Each of the four screws under a pool cleaner's soft foot sits in a round well, and needs a cover that keeps grit out of its recess. The well is 12 mm in bore and its rim, 16.8 mm across, is the datum, 7.5 mm above the pool floor. Going up from the rim, the 6.6 mm screw head starts at 4.3 mm and an 11 mm washer at 7.2 mm. A notch in the rim, 5 mm wide and 1.5 mm deep, admits a screwdriver blade. The owner must be able to lift the cover out and put it back many times. It sits in chlorinated water, carries no load, and must stay clear of the floor as the foot wears. We need 120,000 a year.

The cover has to grip a soft well, yet come out undamaged, so it is a press-in plug in LDPE, which gives under the blade and springs back. At this number it is injection moulded, with no undercut.

The plug is 12.5 mm across for the 12 mm well. That 0.5 mm is taken up mostly by the soft foot. It reaches 5 mm in, past the face of the screw head at 4.3 mm, so a solid plug would strike the head. It is therefore a cup with a 1.2 mm wall, about 10 mm wide inside, and it ends 2.2 mm short of the washer. Its tip is bevelled by 0.5 mm to start it.

The lip is 15 mm across and 1.5 mm thick. It bridges the rim's notch, so a blade can get under it, and leaves 6 mm to the floor.

The part in CadQuery (millimetres):

```python
"""Foot cap. Covers a foot screw; its lip lies on the well's rim at z = 0, and its plug is tight in the soft pad"""

import cadquery as cq

WELL_D = 12
CAP_D, CAP_LIP, CAP_HEIGHT, CAP_WALL, CAP_GRIP = 15, 1.5, 5, 1.2, 0.5

radius = (WELL_D + CAP_GRIP) / 2
lip = [(0, -CAP_LIP), (CAP_D / 2 - 0.8, -CAP_LIP), (CAP_D / 2, 0.8 - CAP_LIP), (CAP_D / 2, 0)]
plug = [(radius, 0), (radius - 0.05, CAP_HEIGHT - 1), (radius - 0.55, CAP_HEIGHT), (radius - CAP_WALL, CAP_HEIGHT), (radius - CAP_WALL - 0.1, 0), (0, 0)]
cap = cq.Workplane("XZ").polyline([*lip, *plug]).close().revolve(360, (0, 0, 0), (0, 1, 0))

result = cap
```
